Where a robot arm rises through a formed plastic column cover, a two-part collar closes the gap. Design the ring under the cover that the collar is screwed to.

Datum: the arm's axis, z = 0 at its shoulder.
- The cover is 3 mm thick. Its outer face lies at z = −65 on the middle line and falls by the square of x to −79 at x = ±127. Its opening is Ø192.6.
- The cover's side walls meet in an arch close to the opening's upper end, at +y. On the middle line their inner face meets the cover's at y = 96 and below that leans outward, 48° from the arm's axis. Stay 2 mm off the walls' inner faces.
- Collar screws: four M3 × 12 at radius 88, at 30°, 150°, 210° and 330°, undone whenever the arm is serviced.
- The arm's Ø149 foot must lift out through the ring.
- So must a conduit clip 27 across at (−71, −26). The Ø22 conduit that it holds runs up through the ring and can lean 17 mm toward 100°.
- Load: a hand resting on the collar. Indoors, 120 a year.

The top face has to follow a curved cover while the underside stays plain. Milling that costs time and a mould costs too much for 120, so the ring is printed in PA12.

It is Ø208 outside, which leaves a glue land of (208 − 192.6) / 2 = 7.7 mm under the cover. At the +y end the walls take it away: it narrows within about 45° of +y and is gone within about 24°, where the ring's top ends at y = 93. The other three quarters keep some 3600 mm² at full width, ample for a hand. The Ø156 bore passes the Ø149 foot with 3.5 mm all round. A 28 mm wide notch, opening into the bore, lets the conduit clip through and the conduit lean.

The top sits 0.03 mm under the cover's inner face for glue. The underside is flat at z = −86, so the ring is 18 mm thick on the middle line and thinner toward the sides, where the cover falls. At the +y end its upper outer edge is trimmed to clear the walls. Threads cut in nylon would wear with repeated service, so each screw gets a brass heat-set insert 5.7 long, set 1 mm under the top face in a 4 mm hole 6.7 deep, with about 6 mm of nylon below it and a clearance hole for the screw's tip.

The part in FreeCAD (millimetres):

```python
"""Collar backing."""

import math
import FreeCAD as App
import Part
from FreeCAD import Vector

LEAN = 45  # J1 leans forward
SHOULDER_Y, SHOULDER_Z = -357, 1016  # where J1 and J2 cross
NECK_R = 56
HOSE = 22
CASTOR_HIGH = 125
PLATE, PAD = 10, 5
Z_BASE = CASTOR_HIGH + 2 * PLATE + PAD
CART_NOSE = -450
COLUMN_HALF = 127
COLUMN_BAND = 26
SHELL = 3
SHELL_DRAFT = 3
EDGE_LINE = dict(foot=-428, knee=-387, below=79, radius=130)  # y at the base and at the knee, depth under J2, knee radius
CROWN_LINE = dict(foot=CART_NOSE, knee=-430, below=65, radius=190)
ARCH_Z, ARCH_HIGH = 950, 92  # the rounded top
COLLAR_SCREW_AT = 88
BACKING_D = 208
BACKING_BORE = 156
BACKING_DEEP = 86
STUB_AT, STUB_D = (-71, -26), HOSE  # the sensor conduit's way through the collar
STUB_SLOT = 17
STUB_LEAN = 100
CLEAR = 3.4
INSERT = (4, 5.7)  # heat-set, hole and length; the knurl melts in


def sin(a):
    return math.sin(math.radians(a))


def cos(a):
    return math.cos(math.radians(a))


def tan(a):
    return math.tan(math.radians(a))


def polar(r, a, z=0):
    return Vector(r * cos(a), r * sin(a), z)


SHOULDER = Vector(0, SHOULDER_Y, SHOULDER_Z)
J1 = App.Placement(SHOULDER, App.Rotation(Vector(1, 0, 0), LEAN))


def slope_z(y, below):
    """The height at y of the plane square to J1 that lies so far under J2."""
    return SHOULDER_Z + (y - SHOULDER_Y) * tan(LEAN) - below / cos(LEAN)


def line_y(line, z, inward=0):
    """Where a line of the shell, straight, round at the knee and then square to J1, passes the height z."""
    knee, radius = line["knee"], line["radius"]
    knee_z = slope_z(knee, line["below"])
    a0, a1 = math.degrees(math.atan2(knee - line["foot"], knee_z - Z_BASE)), 90 - LEAN
    run = radius * tan((a1 - a0) / 2)
    cy, cz, r = knee - run * sin(a0) + radius * cos(a0), knee_z - run * cos(a0) - radius * sin(a0), radius - inward
    a = min(max(math.degrees(math.asin(min(max((z - cz) / r, -1), 1))), a0), a1)
    return cy - r * cos(a) + (z - cz - r * sin(a)) * tan(a)


SHELL_ROWS = [Z_BASE - 40, 230, 350, 470, 580, 670, 730, *range(770, 951, 20), 980, 1020, 1070]


def crown(x, z):
    """A point of the shell's crowned front."""
    mid = line_y(CROWN_LINE, z)
    return Vector(x, mid + (line_y(EDGE_LINE, z) - mid) * (x / COLUMN_HALF) ** 2, z)


def crown_body(inward=0):
    """All that lies behind the shell's crowned front, or behind a face so far inside it."""
    def inner(x, z):
        normal = (crown(x, z + 1) - crown(x, z - 1)).cross(crown(x + 1, z) - crown(x - 1, z))
        normal.normalize()
        return crown(x, z) + normal * inward

    points = [[inner(x, z) for z in range(Z_BASE - 40, SHELL_ROWS[-1] + 1, 20)] for x in range(-150, 151, 30)]
    # rows run across the shell, columns up it
    points = [list(row) for row in zip(*points)]
    front = Part.BSplineSurface()
    front.approximate(Points=points, DegMin=3, DegMax=3, Continuity=2, Tolerance=0.02, ParamType="ChordLength")
    return front.toShape().extrude(Vector(0, 420, 0))


def shell_outline():
    """Points (x, y, z) along the shell's trimmed rear edge, each with the way outward in x and z."""
    side = [(COLUMN_HALF, z, 1, 0) for z in SHELL_ROWS if z < ARCH_Z]
    side += [(COLUMN_HALF * cos(a), ARCH_Z + ARCH_HIGH * sin(a), ARCH_HIGH * cos(a), COLUMN_HALF * sin(a)) for a in range(0, 90, 10)]
    whole = [*side, (0, ARCH_Z + ARCH_HIGH, 0, 1), *[(-x, z, -u, v) for x, z, u, v in side[::-1]]]
    return [(Vector(x, line_y(EDGE_LINE, z, COLUMN_BAND), z), Vector(u, 0, v) / math.hypot(u, v)) for x, z, u, v in whole]


def shell_sides(inward=0):
    """All that lies between the shell's drafted sides, or so far inside them."""
    rear = shell_outline()
    steps = [0.0]
    for (p, _), (q, _) in zip(rear, rear[1:]):
        steps.append(steps[-1] + math.hypot(q.x - p.x, q.z - p.z))
    ends = []
    for y in CART_NOSE - 10, -150:
        points = [Vector(p.x, y, p.z) + out * ((y - p.y) * tan(SHELL_DRAFT) - inward) for p, out in rear]
        curve = Part.BSplineCurve()
        curve.interpolate(Points=points, Parameters=steps)
        ends.append(Part.Wire([curve.toShape(), Part.makeLine(points[-1], points[0])]))
    return Part.makeLoft(ends, True, True)


def shell_depth(x):
    """How far under J2 the shell's top lies, x from its middle."""
    return CROWN_LINE["below"] + (EDGE_LINE["below"] - CROWN_LINE["below"]) * (x / COLUMN_HALF) ** 2


COLLAR_SCREWS = [polar(COLLAR_SCREW_AT, a, -shell_depth(COLLAR_SCREW_AT * cos(a)) - 0.3) for a in (210, 330, 30, 150)]
BACKING_INSERTS = [at - Vector(0, 0, SHELL + 0.8) for at in COLLAR_SCREWS]


def under_shell(body):
    """A body of the shell, seen in J1's frame."""
    return body.transformed(J1.inverse().toMatrix())


def stub_way(d, long):
    """The conduit's slot, seen along J1."""
    start = Vector(*STUB_AT, -NECK_R)
    end = start + polar(long, STUB_LEAN)
    along, side = polar(d / 2, STUB_LEAN), polar(d / 2, STUB_LEAN + 90)
    return Part.Face(Part.Wire([
        Part.Arc(start + side, start - along, start - side).toShape(),
        Part.makeLine(start - side, end - side),
        Part.Arc(end - side, end + along, end + side).toShape(),
        Part.makeLine(end + side, start + side)]))


height = BACKING_DEEP - NECK_R
foot = Vector(0, 0, -BACKING_DEEP)
backing = Part.makeCylinder(BACKING_D / 2, height, foot).cut(Part.makeCylinder(BACKING_BORE / 2, height, foot))
backing = backing.common(under_shell(crown_body(SHELL + 0.03)))
backing = backing.common(under_shell(shell_sides(SHELL + 2)))
backing = backing.cut(stub_way(STUB_D + 6, STUB_SLOT).extrude(Vector(0, 0, -40)))  # the conduit's clip passes too when the arm is lifted out
for at in BACKING_INSERTS:
    backing = backing.cut(Part.makeCylinder(INSERT[0] / 2, INSERT[1] + 3.3, at - Vector(0, 0, INSERT[1])))
    backing = backing.cut(Part.makeCylinder(CLEAR / 2, 15.3, at - Vector(0, 0, 15)))

result = backing
Part.show(result)
```
